- Two of these back up the rear wall of a sheet-steel oven body where the lid's hinges bolt on.
- Wall: 1.21 mm steel. The flat inside, between the bends at floor and rim, is 87.2 high and starts 2.4 above the floor's underside.
- Fixing: spot welds to the wall, which hold the lower end too when the hinge pulls at the top.
- Hinge leaf outside: two M4 screws 25 apart, 80.5 above the floor's underside. The screws need threads here.
- Worst load: somebody leans on the open lid until the oven tips, which puts 9 N m on each hinge, bending the wall about a horizontal line.
- Room behind the wall: 15.9 deep, up to an inner pan. Beside one of the hinges, a mains inlet's body starts 35 from the hinge's centre.
- Dry indoor air.
- 4,000 a year.

The bare wall can't take 9 N m. Even a strip 150 wide has a section modulus of 150 x 1.21² / 6 = 37 mm³, so it would see about 245 MPa, and DC01 yields near 200.

A channel gets its stiffness from depth for little metal. It is 1.9 mm DC01, laser-cut with two bends: a 50 mm web against the wall and lips 14 deep, which stay 1.9 clear of the pan. At the row of screw holes the second moment is about 1,980 mm⁴, and the stress at the lips' edges is 9,000 x 10.4 / 1,980 = 47 MPa.

Its 87 mm length fills the flat between the wall's bends, so the load spreads over nearly the whole height. Two 5.4 holes, 25 apart and 9 from the top end, take M4 clinch nuts. They sit in the middle of the web, clear of both bends, so the laser can cut them in the flat.

The model, in OpenSCAD:

```openscad
// Hinge channel. The web's back, y = 0, lies on the wall's inner face, and the lips point to -y.
// Z runs up from the channel's mid-height, which is 46 above the floor's underside.

$fn = 96;

CLINCH_M4 = 5.4;
HEIGHT = 93;
REAR_DROP = 1;
HINGE_PITCH = 25;
CHANNEL_W = 50;
CHANNEL_H = 87;
CHANNEL_LIP = 14;
CHANNEL_T = 1.9;

x = CHANNEL_W / 2;
screws = (HEIGHT + REAR_DROP - HINGE_PITCH) / 2;
eps = 0.01;

// Area under a bent sheet: flat top at y = 0, rounded upper corners, open end at y = -depth.
module outline(half_width, depth, radius) {
    hull() {
        for (side = [-1, 1])
            translate([side * (half_width - radius), -radius])
                circle(r = radius);
        translate([-half_width, -depth])
            square([2 * half_width, depth - radius]);
    }
}

// Folded sheet, with the bends' inner radius.
module fold(half_width, lip, sheet, length, radius) {
    linear_extrude(height = length, center = true)
        difference() {
            outline(half_width, lip, radius + sheet);
            translate([0, -sheet])
                outline(half_width - sheet, lip - sheet + eps, radius);
        }
}

difference() {
    fold(x, CHANNEL_LIP, CHANNEL_T, CHANNEL_H, radius = CHANNEL_T);
    for (side = [-1, 1])
        translate([side * HINGE_PITCH / 2, eps, screws])
            rotate([90, 0, 0])
                cylinder(d = CLINCH_M4, h = CHANNEL_T + 2 * eps);
}
```
